- End stop for a carriage on a beam: holds a rubber-like buffer in the carriage's way.
- Buffer: 25 mm diameter, M6 stud 10 mm long, axis along the beam and 29 mm above the beam's top face. Its whole back should be supported.
- The beam offers two M8 threads, 40 mm apart across it, 15 mm from its end. The buffer's axis lies midway between them.
- A rack's teeth pass 34 mm to one side of that axis, a rail 46 mm to the other.
- The buffer's back must be 25 mm from the beam's end.
- Load: 4.7 kN along the buffer's axis in an unbraked crash. The stop must not lift.
- Machine shop air.
- Two per machine, 120 a year.

At 29 mm above the beam, 4.7 kN tries to tip the block over its outer edge. The screws stand 10 mm from that edge, so each must hold 4,700 × 29/(2 × 10) = 6.8 kN. A tightened M8 does that without the block lifting.

I mill it from 6061 as a plain block, 60 × 20 × 42 mm. The 20 mm depth, centred on the screws, puts the buffer's back at 25 mm. The height reaches just past the buffer's top edge at 41.5 mm, so its whole back is supported. The width leaves 4 mm to the rack's teeth.

The screw heads sink 8.5 mm into the top. The buffer's M6 hole goes right through between the screw holes, with 12.5 mm of metal to each, and can be tapped from either side. That makes one part for both ends of the beam.

CAD program (build123d, mm):

```python
"""Stop block. z = 0 is the beam's top face; y = 0 is the line of the screws, 15 mm from the beam's end, and +y points away from that end."""

from build123d import *

CLEAR = {3: 3.4, 4: 4.5, 5: 5.5, 6: 6.6, 8: 9}
COUNTERBORE = {5: 9.5, 6: 11, 8: 14}
SINK = {5: 5.5, 6: 6.5, 8: 8.5}
STOP_W, STOP_T, STOP_H, STOP_SCREWS = 60, 20, 42, 40
STOP_BUFFER_Z = 29
UP = (0, 0, 1)
FAR = (0, 1, 0)
UNDER = (Align.CENTER, Align.CENTER, Align.MAX)


def pair(apart, middle=0):
    return (middle - apart / 2, middle + apart / 2)


def seats(points, way=UP):
    """Places on a face that looks along way."""
    return [Plane(origin=p, z_dir=way).location for p in points]


def drill(places, d, depth):
    with Locations(*places):
        Cylinder(d / 2, depth, align=UNDER, mode=Mode.SUBTRACT)


def counterbore(places, m, through, sink=None):
    drill(places, CLEAR[m], through)
    drill(places, COUNTERBORE[m], sink or SINK[m])


STOP_HOLES = seats([(x, 0, STOP_H) for x in pair(STOP_SCREWS)])
STOP_BUFFER_HOLE = seats([(0, STOP_T / 2, STOP_BUFFER_Z)], FAR)

with BuildPart() as block:
    with BuildSketch():
        RectangleRounded(STOP_W, STOP_T, 2)
    extrude(amount=STOP_H)
    counterbore(STOP_HOLES, 8, STOP_H)
    drill(STOP_BUFFER_HOLE, 6, STOP_T)

result = block.part
```
